Two cables, 27 and 22 mm thick, rise through the hollow first joint of a robot and twist as it turns 180° each way; this part keeps them apart from the joint's grease and its spinning gear. Upward from the reducer's lower face, it passes a 130.2 mm bore in the reducer's output, then a gear with a 134 mm bore that turns at up to 610 rpm, and last a 130 mm bore in the turret from 166 to 181 mm, where a box closes the top. The lower face, which turns with the turret, has four M5 threads on a 153 mm circle and an O-ring groove from 134 to 142 mm; temperature may rise 30 K, and we need 300 a year.

Cables that twist against a wall for years need a smooth, slippery one, so I choose acetal, which grease doesn't attack. It is turned from hollow bar, since the bore is most of the part.

The tube is 129.9 mm outside and 116 mm inside. That fits the turret's bore, clears the gear by 2 mm all round, and gives the cables ample room. A 6 mm flange of 166 mm covers the O-ring and takes the four M5 screws. Edges are chamfered 1.2 mm so that they don't cut the cables.

Acetal grows far more than iron. The tube reaches 180 mm, 1 mm short of the box, because 30 K lengthens it by 0.6 mm. In diameter it grows about 0.4 mm and becomes tight in the turret's bore, which stresses its wall to some 6 MPa; that is harmless. Sealant closes the upper end when it is cold.

The part in FreeCAD (millimetres):

```python
"""J1 sleeve."""

import math
import FreeCAD as App
import Part
from FreeCAD import Vector

CLEAR = {3: 3.4, 4: 4.5, 5: 5.5, 6: 6.6, 8: 9, 10: 11, 12: 13.5, 16: 17.5, 20: 22}
J1_REDUCER_BACK, J1_REDUCER_OUT = 30, 75
J1_STAGE_SLEEVE, J1_STAGE_SLEEVE_BORE = 130, 116
SLEEVE_FLANGE, SLEEVE_RIM = 6, 36
BASE_TOP = 205
TURRET_Z = BASE_TOP + J1_REDUCER_OUT
CENTRE_BOSS = (226, 356)


def polar(r, angle):
    return r * math.cos(math.radians(angle)), r * math.sin(math.radians(angle))


def spaced(count, start=0):
    return [start + k * 360 / count for k in range(count)]


def turn(outline):
    """Revolves a (diameter, z) outline about z."""
    points = [Vector(d / 2, 0, z) for d, z in outline]
    face = Part.Face(Part.makePolygon(points + points[:1]))
    return face.revolve(Vector(0, 0, 0), Vector(0, 0, 1), 360)


J1_CARRIER_LONG = J1_REDUCER_OUT + J1_REDUCER_BACK
J1_SLEEVE_LONG = CENTRE_BOSS[1] - TURRET_Z + J1_CARRIER_LONG - 1

edge = 1.2
rim = J1_STAGE_SLEEVE + SLEEVE_RIM
outside = J1_STAGE_SLEEVE - 0.1
bore = J1_STAGE_SLEEVE_BORE

# Outer corners are chamfered
J1_SLEEVE_OUTLINE = [
    (bore + 2 * edge, -SLEEVE_FLANGE),
    (rim - 2 * edge, -SLEEVE_FLANGE),
    (rim, -SLEEVE_FLANGE + edge),
    (rim, -edge),
    (rim - 2 * edge, 0),
    (outside, 0),
    (outside, J1_SLEEVE_LONG - edge),
    (outside - 2 * edge, J1_SLEEVE_LONG),
    (bore + 2 * edge, J1_SLEEVE_LONG),
    (bore, J1_SLEEVE_LONG - edge),
    (bore, -SLEEVE_FLANGE + edge),
]


def sleeve_holes():
    pcd = J1_STAGE_SLEEVE + SLEEVE_RIM - 13
    return [
        Part.makeCylinder(CLEAR[5] / 2, SLEEVE_FLANGE, Vector(*polar(pcd / 2, angle), -SLEEVE_FLANGE))
        for angle in spaced(4)
    ]


tube = turn(J1_SLEEVE_OUTLINE)
tube = tube.cut(sleeve_holes())

result = tube
Part.show(result)
```
